- What it does: holds 1 L, is charged to half at most, and turns in a hot bath under vacuum to spread its liquid into a film.
- Datum: the plane of its rim, on the axis.
- Joint: a ground glass cone enters it, 29.2 mm at the rim, taper 1:10, 32 mm long. The joint seals and drives the flask.
- A ring pushes on the rim's face to free the joint. It touches outside 30.6 mm diameter, and its collar has a 40.4 mm bore.
- A 1.6 mm wire clip closes behind the rim: its near side is 4 mm from the datum and 17.4 mm from the axis.
- Room in the bath: a bulb up to 140 mm across, centred about 130 mm from the datum.
- Loads: 12 N in all; 1 bar from outside; 40 N on the rim.
- Bath to 180 °C, solvents, machine washing.
- 800 a year.

Solvents, thermal shock and the need to see the sample leave borosilicate glass 3.3. It is worked on a glass lathe, annealed, and then ground inside the neck to the 1:10 taper.

The body is a pear: a 124 mm bulb with a 30° cone running up to the neck. Liquid drains along that cone, and there is no sharp shoulder to concentrate stress. Inside it holds 1.0 L up to the joint.

The wall is 2 mm. Under full vacuum the bulb sees 0.1 × 61 / (2 × 2) = 1.5 MPa of compression, and the cone about 3 MPa at its wide end.

The neck is 34.8 mm across, which leaves 2.8 mm of glass or more around the ground bore and just passes the clip. The rim is thickened to 39 mm over 4 mm of length. Its face takes the push-off ring and its back takes the wire. A 20 mm radius blends neck and cone.

The part in CadQuery (millimetres):

```python
"""Evaporating flask. Its rim's plane, the datum, lies at z = 52, and the bulb lies above it, towards +z."""

from math import sqrt
import cadquery as cq

CONE_Z, CONE_D, CONE_L = 52, 29.2, 32  # NS 29/32, taper 1:10
FLASK_Z, FLASK_R, GLASS_WALL = 181, 62, 2


def filled(profile, r):
    """An open profile of (r, z) and the bulb, from where its cone of 30 degrees meets it, revolved about z."""
    return (
        cq.Workplane("XZ")
        .polyline([(0, profile[0][1]), *profile, (r * sqrt(3) / 2, FLASK_Z - r / 2)])
        .threePointArc((r, FLASK_Z), (0, FLASK_Z + r))
        .close()
        .revolve(360, (0, 0, 0), (0, 1, 0))
    )


r, neck = CONE_D / 2, 17.4

outer = filled(
    [(19.5, CONE_Z), (19.5, CONE_Z + 4), (neck, CONE_Z + 4), (neck, FLASK_Z - 2 * FLASK_R + neck * sqrt(3))],
    FLASK_R,
)
# Neck into bulb, then both edges of the rim
outer = outer.edges(cq.selectors.RadiusNthSelector(0)).edges(">Z").fillet(20)
outer = outer.edges(cq.selectors.RadiusNthSelector(1)).fillet(1)

inner = filled([(r + 0.05, CONE_Z - 1), (r - CONE_L / 20, CONE_Z + CONE_L)], FLASK_R - GLASS_WALL)

result = outer.cut(inner)
```
